Inside a machine cabinet, the mains breaker and filter need an upright carrier on the floor.

- Datum: floor surface, centreline, and the front face that the devices lie on.
- Floor threads: two M4, 90 mm either side of centre, 18 mm behind the front face.
- Device screws, M4, as (across, up): rail (−90, 190) and (10, 190); filter (75, 75) and (75, 185). They are fitted from the front only.
- Three earth studs are welded to the front at (0, 45), (−90, 135) and (100, 250), and need unpainted metal.
- The devices weigh 0.6 kg and stand up to 78 mm off the face. Drips or dropped screws from above must not land on them.
- Dry indoor cabinet. 60 a year.

One piece of 2 mm galvanised sheet does the carrying, the standing and the sheltering. It is laser cut and bent twice. The zinc protects it without paint, so no coat insulates the studs.

The upright is 240 mm wide and 300 mm high. At the bottom a 30 mm foot turns backward, with two 4.5 mm holes over the floor's threads, so the screws stay clear of the devices. At the top an 85 mm roof turns forward. It reaches 83 mm from the front face, 5 mm past the deepest device.

Two millimetres is too thin for a useful M4 thread, and nobody can hold a nut behind the plate. The four device holes are therefore 5.4 mm, for clinch nuts pressed in from the back. Both bends have a 2 mm inside radius, equal to the sheet.

The part in FreeCAD (millimetres):

```python
"""Electrical plate. Its roof keeps what drops from above off the devices.

x runs across from the centreline, y up from the floor and z forward. The back of the upright is z = 0, its front face z = 2."""

import math
import FreeCAD as App
import Part
from FreeCAD import Vector

CLEAR = {3: 3.4, 4: 4.5, 5: 5.5, 6: 6.6, 8: 9.0}
CLINCH_HOLE = 5.4


def shifted(points, x, y=0):
    return [(u + x, v + y) for u, v in points]


FLOOR_T = 2
GEAR_PLATE_W = 240
GEAR_PLATE_H = 300
GEAR_PLATE_FOOT = 30
GEAR_PLATE_ROOF = 85
GEAR_PLATE_SCREWS, GEAR_SCREW_OUT = (-90, 90), -16
DIN_RAIL_AT, DIN_RAIL_SCREWS = (-40, 190), [(-50, 0), (50, 0)]
FILTER_AT, FILTER_SCREWS = (75, 130), [(0, 55), (0, -55)]
GEAR_PLATE_HOLES = [*shifted(DIN_RAIL_SCREWS, *DIN_RAIL_AT), *shifted(FILTER_SCREWS, *FILTER_AT)]


def point(y, z):
    return Vector(-GEAR_PLATE_W / 2, y, z)


def bend(y, z, r, start, end):
    """A quarter arc about (y, z), between two angles from +y towards +z."""
    a, b, c = [
        point(y + r * math.cos(math.radians(angle)), z + r * math.sin(math.radians(angle)))
        for angle in (start, (start + end) / 2, end)
    ]
    return Part.Arc(a, b, c).toShape()


# side profile of the bent sheet; inside radius FLOOR_T
t = FLOOR_T
foot_end = t - GEAR_PLATE_FOOT
foot_bend = (2 * t, -t)
roof_bend = (GEAR_PLATE_H - 2 * t, 2 * t)

profile = Part.Wire([
    Part.makeLine(point(0, foot_end), point(0, -t)),
    bend(*foot_bend, 2 * t, 180, 90),
    Part.makeLine(point(2 * t, t), point(GEAR_PLATE_H - 2 * t, t)),
    bend(*roof_bend, t, 270, 360),
    Part.makeLine(point(GEAR_PLATE_H - t, 2 * t), point(GEAR_PLATE_H - t, GEAR_PLATE_ROOF)),
    Part.makeLine(point(GEAR_PLATE_H - t, GEAR_PLATE_ROOF), point(GEAR_PLATE_H, GEAR_PLATE_ROOF)),
    Part.makeLine(point(GEAR_PLATE_H, GEAR_PLATE_ROOF), point(GEAR_PLATE_H, 2 * t)),
    bend(*roof_bend, 2 * t, 360, 270),
    Part.makeLine(point(GEAR_PLATE_H - 2 * t, 0), point(2 * t, 0)),
    bend(*foot_bend, t, 90, 180),
    Part.makeLine(point(t, -t), point(t, foot_end)),
    Part.makeLine(point(t, foot_end), point(0, foot_end)),
])
plate = Part.Face(profile).extrude(Vector(GEAR_PLATE_W, 0, 0))

holes = [Part.makeCylinder(CLINCH_HOLE / 2, FLOOR_T, Vector(x, y, 0)) for x, y in GEAR_PLATE_HOLES]
holes += [
    Part.makeCylinder(CLEAR[4] / 2, FLOOR_T, Vector(x, 0, GEAR_SCREW_OUT), Vector(0, 1, 0))
    for x in GEAR_PLATE_SCREWS
]

result = plate.cut(holes)
Part.show(result)
```
